A robot's touch bumper rides on two of these, 800 a year in all, and each must guide it through 8 mm of travel and report a touch after 1.5 mm. All distances run back from the rear face of the bumper's 6 mm carrier plate, which has a 5.5 mm hole: a flanged bush of 10.05 mm bore starts at 52.7 mm; a plastic guide with a slot 9.9 mm high ends at 171.7 mm and lets the rod sway 4.5 mm to either side; the beam of a slotted optical switch with a 16 mm gap crosses at 194.2 mm. A coil spring of 14 mm inner diameter sits between plate and bush and pushes the bumper out with up to 9 N. In a collision the rod may take 235 N endwise. Indoor air, some damp.

One turned piece can be spring guide, slide, both end stops and switch flag. Free-cutting steel suits the lathe at this length, and nickel plating keeps the slide smooth and free of rust.

From the plate, a 12 mm collar runs 44.7 mm inside the spring. It meets the bush flange after exactly 8 mm. At 235 N the ring of contact between 12 and 10.05 mm carries about 7 MPa.

The shaft behind it is 9.5 mm, loose in the bush on purpose, so that the rod can swing in the slotted guide when a corner is hit. A groove of 7 mm diameter just behind the guide takes a retaining clip, which holds the bumper against its spring.

The tail is 3 mm thick. That leaves 6.5 mm to each side in the switch's gap. At the guide's full sway, and with the play in bush and slot, the tail swings up to 5.8 mm, and a hard hit on a corner is enough for that; it still clears the switch by 0.7 mm. A 6 mm tail would have only 5 mm to each side, 0.8 mm too little, and would strike the switch. It ends at 192.7 mm, 1.5 mm short of the beam. The front end is tapped M5, 12 mm deep.

The model, in OpenSCAD:

```openscad
// Bumper rod.

$fn = 96;

bumper_nose = 12;
bumper_bow = 520;
bumper_wall = 3;
bumper_travel = 8;
steel_t = 2;
pitch = 0.8;  // M5
rod_d = 10;
rod_collar = 12;
rod_groove = 7;
flag_d = 3;  // clears the switch at the guide's full sway
rod_play = 0.5;
rod_guide_t = 4;
carrier_t = 6;
pad_angle = 20;
pad_length = 36;
front_y = 100;
guide_y = 212;
eps = 0.01;

// The near end of the pad, which is bonded inside the bow.
pad_r = bumper_bow - bumper_wall - 0.3;
pad_y = bumper_nose + bumper_bow - pad_r * cos(pad_angle) - pad_length / 2 * sin(pad_angle);

carrier_y = pad_y + carrier_t;
bush_flange = 1;
rod_thread = 12;
collar = front_y - bush_flange - bumper_travel - carrier_y;  // collar's end
clip = guide_y + steel_t + rod_guide_t - carrier_y;

// Blind thread up from z = 0, with the core drilled two pitches further.
module tapped(d, depth, pitch) {
    translate([0, 0, -eps])
        cylinder(d = d, h = depth + eps);
    translate([0, 0, -eps])
        cylinder(d = d - pitch, h = depth + 2 * pitch + eps);
}

module rod_profile() {
    r = (rod_d - rod_play) / 2;
    polygon([
        [0, 0],
        [rod_collar / 2, 0],
        [rod_collar / 2, collar],
        [r, collar],
        [r, clip],
        [rod_groove / 2, clip],
        [rod_groove / 2, clip + 1],
        [r, clip + 1],
        [r, clip + 4.5],
        [r - 0.5, clip + 5],
        [flag_d / 2, clip + 5],
        [flag_d / 2, clip + 21],
        [0, clip + 21]
    ]);
}

difference() {
    rotate_extrude()
        rod_profile();
    tapped(5, rod_thread, pitch);
}
```
